The fingertip of a stroke patient must follow a powered glove both ways. The glove's cloth lies on the back of the finger; this part holds the tip against it.

- Sewn under a cloth panel 25 mm wide and 46.5 mm long with a half-round end of R12.5. The panel's inside is crowned to R38.
- Takes fingertips up to 18 mm wide and 12 mm thick, slid in from the open end by someone who can't straighten the finger.
- When the hand is opened, the finger pulls it away from the panel with up to 7 N.
- The finger should still feel what it touches.
- Soft, breathable, no seam under the fingertip's pad.
- One for each of four fingers: 80,000 a year.

Feeling through the cloth calls for something thin, and a stiff, bent finger needs something that gives. A 1 mm stretch knit offers both.

A pocket sewn from flat pieces would put a seam under the pad. Instead the knit is stretched over a last and heat-set to a half round of R12.5 with a domed end, in one piece. Its outline matches the panel, so one seam can run round the tip. Inside it is 23 mm wide, and with the crown above it leaves about 13 mm of depth in the middle. The pocket runs the panel's full 46.5 mm, so the 7 N spreads along two long sides.

The walls run up to the panel and follow its R38 crown. A rim trimmed flat would leave a slit up to 1.9 mm high under the cloth at the very tip.

A bare rim couldn't be sewn on: the knit would stand on a 1 mm edge, and the seam, 1.5 mm in from the panel's edge, would pass 0.5 mm inside it. So the knit is turned in flat under the panel, 6 mm wide along both sides and round the tip, and heat-set with the rest. The seam goes through this margin and leaves 4.5 mm of it inside. An oval fingertip of 18 x 12 mm, resting on the knit below, clears the margins at its sides by over 1 mm. Over the first 7 mm, a 0.5 mm tape that covers the seam at the panel's start is pressed into the margin.

CAD program (CadQuery, mm):

```python
"""Fingertip pocket. Its edge is turned in, and lies flat under the crowned panel that it is sewn to.
It is drawn upside down: the axis of its half round lies on z = 0, the pad's side points to +z, and the open end is at y = 0."""

import cadquery as cq

CLOTH = 2  # faced neoprene
KNIT = 1  # stretch knit
CROWN_R = 40  # the cloth is crowned across each finger
FINGER_W = 25
TIP_PAST = 19.5
POCKET_DROP = 3.9  # axis of the pocket's half round below the crown; the walls run on up to the panel
MARGIN = 6  # knit turned in under the panel; the seam runs through it, 1.5 from the panel's edge
TAPE, TAPE_T = (22, 14), 0.5  # tape over the seam at the panel's start; half its length lies in the pocket
SEAM_BACK = 7  # the panel starts this far before the bellows that bends the fingertip
TIP_BELLOWS_L = 20
TIP_L = SEAM_BACK + TIP_BELLOWS_L + TIP_PAST


def pocket_last(less=0, past=0):
    """The pocket's outside as a solid, along y, made smaller all round by less."""
    r, straight = FINGER_W / 2 - less, TIP_L - FINGER_W / 2
    last = (
        cq.Workplane("XY")
        .moveTo(0, -past)
        .lineTo(r, -past)
        .lineTo(r, straight)
        .tangentArcPoint((0, straight + r), relative=False)
        .close()
        .revolve(360, (0, 0), (0, 1))
    )
    panel = (  # the panel's inside
        cq.Workplane("XZ")
        .center(0, CROWN_R - POCKET_DROP)
        .circle(CROWN_R - CLOTH - less)
        .extrude(TIP_L + 1, both=True)
    )
    return last.intersect(panel)


# inside the margin the panel is bare
opening = (
    cq.Workplane("XY")
    .slot2D(2 * (TIP_L - MARGIN), FINGER_W - 2 * MARGIN, 90)
    .extrude(-POCKET_DROP)
)

# the tape is pressed into the margin
tape = (
    cq.Workplane("XZ")
    .rect(TAPE[0], 2 * POCKET_DROP)
    .extrude(-TAPE[1] / 2)
    .cut(
        cq.Workplane("XZ")
        .center(0, CROWN_R - POCKET_DROP)
        .circle(CROWN_R - CLOTH - TAPE_T)
        .extrude(TAPE[1], both=True)
    )
)

result = pocket_last().cut(pocket_last(KNIT, past=1)).cut(opening).cut(tape)
```
